Needed: the long bolting flange for a tank cover, 600 a year.

All offsets run outward from the tank opening's edge, and lengths from the flange's middle. The flange lies on an upright bar whose outer face is at 10 mm, and fits between end flanges 1,244 mm apart. M12 cover bolts stand on a line at 30 mm. The end flanges hold the corner bolts, 652 mm from the middle; bolt pitch may not exceed 100 mm.

Round bars welded on top stop the cover, one centred at 3 mm and a 6 mm one at 47 mm. Each bolt is tightened to 15 kN. Underneath, 15 mm lugs at ±425 mm and 8 mm ribs at ±220 mm will be welded; nuts need 12 mm radius beside them. Each lug lifts with 10.75 kN while the cover is bolted down, which stresses the flange further.

Width limit 65 mm. Factor 1.5 on yield.

Bolt spacing comes first. The corner bolts are 1,304 mm apart; 13 equal spaces would be 100.3 mm, just over the limit, so there are 14 spaces of 93.1 mm and 13 holes of 14 mm. The nearest hole's centre is about 30 mm from a rib's face, which clears the nuts.

The bolt pulls between two stops, so the outer stop takes 15 × 27 / 44 = 9.2 kN. At the hole, 17 mm away, the bending is 156 Nm. On 79 mm of net width and 10 mm of thickness that is 119 MPa.

S235 would leave only 38 MPa for the lugs' share. S355 leaves 118 MPa, so I use it.

The flange is 55 mm wide, which leaves 5 mm outside the outer stop for its weld. It is 1,244 mm long.

Laser cutting from 10 mm plate makes outline and holes in one setting. Cut edges are dressed 0.3 mm.

The model, in FreeCAD:

```python
"""Side rim."""

import FreeCAD as App
import Part
from FreeCAD import Vector

TANK_L = 1260
PLATE = 8  # the tank's end walls, between which the opening lies
HALF_L = TANK_L / 2
OPEN_Y = HALF_L - PLATE
DEBURR = 0.3  # cut edges are dressed with a flap disc
RIM_W = 55
RIM_T = 10
BOLT_D = 14
BOLT_OFFSET = 30
SIDE_BOLTS = 13
SIDE_BOLT_PITCH = 2 * (OPEN_Y + BOLT_OFFSET) / (SIDE_BOLTS + 1)

rim = Part.makeBox(2 * OPEN_Y, RIM_W, RIM_T, Vector(-OPEN_Y, 0, 0))
holes = []
for i in range(SIDE_BOLTS):
    x = (i - (SIDE_BOLTS - 1) / 2) * SIDE_BOLT_PITCH
    holes.append(Part.makeCylinder(BOLT_D / 2, RIM_T + 2, Vector(x, BOLT_OFFSET, -1)))
rim = rim.cut(holes)

# all edges of the top and bottom faces
flat_edges = [e for e in rim.Edges if e.BoundBox.ZLength < RIM_T / 2]
rim = rim.makeChamfer(DEBURR, flat_edges)

result = rim
Part.show(result)
```
